- Ties the lower and the upper clamps of a dry transformer's core together, beside each of its three limbs, front and back. Six per transformer, 900 a year.
- Datum: the top of the lower yoke, on the limb's centre line.
- Clamp bolts at z = -144 and 1024 pass through it; each is M16 in an insulating sleeve of 19.
- It lies on the limb's flat face, which is 80 wide and 118 from the limb's axis. The clamps lie on its other side.
- The coil round the limb has a bore of 145 radius. Inside it, on one side, a flat copper lead 80 wide lies 129 from the limb's axis, parallel to this part.
- The transformer, about 3 t, is lifted by its upper clamps. Allow 10 kN of pull on one part.
- The core has a single earth lead and must touch the clamps nowhere else.
- Surroundings reach about 100 °C.

This strip has to pull like steel and insulate like a spacer. Glass-epoxy laminate does both: it carries the lift, and keeps core and clamps 6 mm apart.

A section of 60 x 6 lies within the limb's 80 mm flat. Its outer corners are √(124² + 30²) = 128 from the axis, 17 inside the coil, and its face stays 5 clear of the lead. Beside a 20 mm hole 40 x 6 remains, so 10 kN gives 42 MPa. The sleeve presses on the hole with 10,000 / (19 x 6) = 88 MPa.

The holes are 1168 apart, and the strip runs 40 past each, so that the bolts don't shear out its ends. It is sawn from strip to 1248 and drilled; nothing else is needed.

The model, in FreeCAD:

```python
"""Tie plate. Its y = 0 is the middle of its thickness, 121 from the limb's axis; x and z count from the brief's datum."""

import FreeCAD as App
import Part
from FreeCAD import Vector

CORE_STEPS = ((240, 70), (215, 126), (180, 172), (135, 210), (80, 236))
WINDOW_HEIGHT = 880
YOKE_H = CORE_STEPS[0][0]
YOKE_Z = (-YOKE_H / 2, WINDOW_HEIGHT + YOKE_H / 2)
PRESS_GAP = 24
YOKE_BOLT_Z = (YOKE_Z[0] - PRESS_GAP, YOKE_Z[1] + PRESS_GAP)
TIE_T = 6
YOKE_HOLE = 20
Y = Vector(0, 1, 0)


def about(size, middle=0):
    """The two ends of a size that lies evenly about its middle."""
    return middle - size / 2, middle + size / 2


def block(xs, ys, zs):
    size = [abs(b - a) for a, b in (xs, ys, zs)]
    return Part.makeBox(*size, Vector(min(xs), min(ys), min(zs)))


def holes(d, starts, along, depth):
    return [Part.makeCylinder(d / 2, depth, Vector(*start), along) for start in starts]


piece = block(about(60), about(TIE_T), (YOKE_BOLT_Z[0] - 40, YOKE_BOLT_Z[1] + 40))
piece = piece.cut(holes(YOKE_HOLE, [(0, -TIE_T / 2, z) for z in YOKE_BOLT_Z], Y, TIE_T))

result = piece
Part.show(result)
```
